A strap hangs on the tail end of a mandolin by a leather tab 5 mm thick with a slit in it, and a jerk can pull it sideways with 50 N. What holds the strap stands on a flat steel flange 1.5 mm thick that covers the wooden tail block, at a 3.2 mm hole; a 3 × 30 mm countersunk wood screw may go through into 12.5 mm of wood. Screw heads 5.6 mm across lie 11 mm and 14 mm from the hole's centre. The tab must slip on by hand and stay on, sweat and leather touch the surface, and 600 are needed a year.

The nearest screw head leaves a radius of 11 − 2.8 = 8.2 mm, so a round pin 12 mm across fits with room to spare. It is turned from brass C360 bar and chrome-plated against sweat.

The length follows from the screw: 30 mm less 12.5 mm of wood and 1.5 mm of flange leaves 16 mm. A 3.2 mm bore with a 90° countersink takes the screw, whose head ends flush.

A round groove, 3 mm in radius and centred 8 mm up, narrows the pin to 8 mm. It is 5.7 mm wide at the surface, so the 5 mm tab settles into its mouth, and the full-width head beyond it keeps the tab on. The head's edge slopes for 1.5 mm to help the slit over.

A 50 N jerk at the groove tips the pin about its 6 mm base radius and pulls the screw with 50 × 8 / 6 = 67 N. A slimmer base would raise that.

The model, in OpenSCAD:

```openscad
// End pin.

$fn = 96;

PIN_D = 12;
PIN_L = 16;
PIN_NECK = 8;
PIN_BORE = 3.2;
COVE_R = 3;
COVE_Z = 8;
CSK_D = 6;
CSK_ANGLE = 90;
eps = 0.01;

PIN_SECTION = [[PIN_D / 2, 0], [PIN_D / 2, PIN_L - 1.5], [PIN_NECK / 2, PIN_L]];

module cove() {
    rotate_extrude()
        translate([PIN_NECK / 2 + COVE_R, COVE_Z])
            circle(r = COVE_R);
}

module csk_hole() {
    slope = tan(CSK_ANGLE / 2);
    depth = CSK_D / 2 / slope;

    translate([0, 0, -eps])
        cylinder(d = PIN_BORE, h = PIN_L + 2 * eps);
    translate([0, 0, PIN_L - depth])
        cylinder(r1 = 0, r2 = CSK_D / 2 + eps * slope, h = depth + eps);
}

module pin() {
    difference() {
        rotate_extrude()
            polygon([[0, 0], each PIN_SECTION, [0, PIN_L]]);
        cove();
        csk_hole();
    }
}

pin();
```
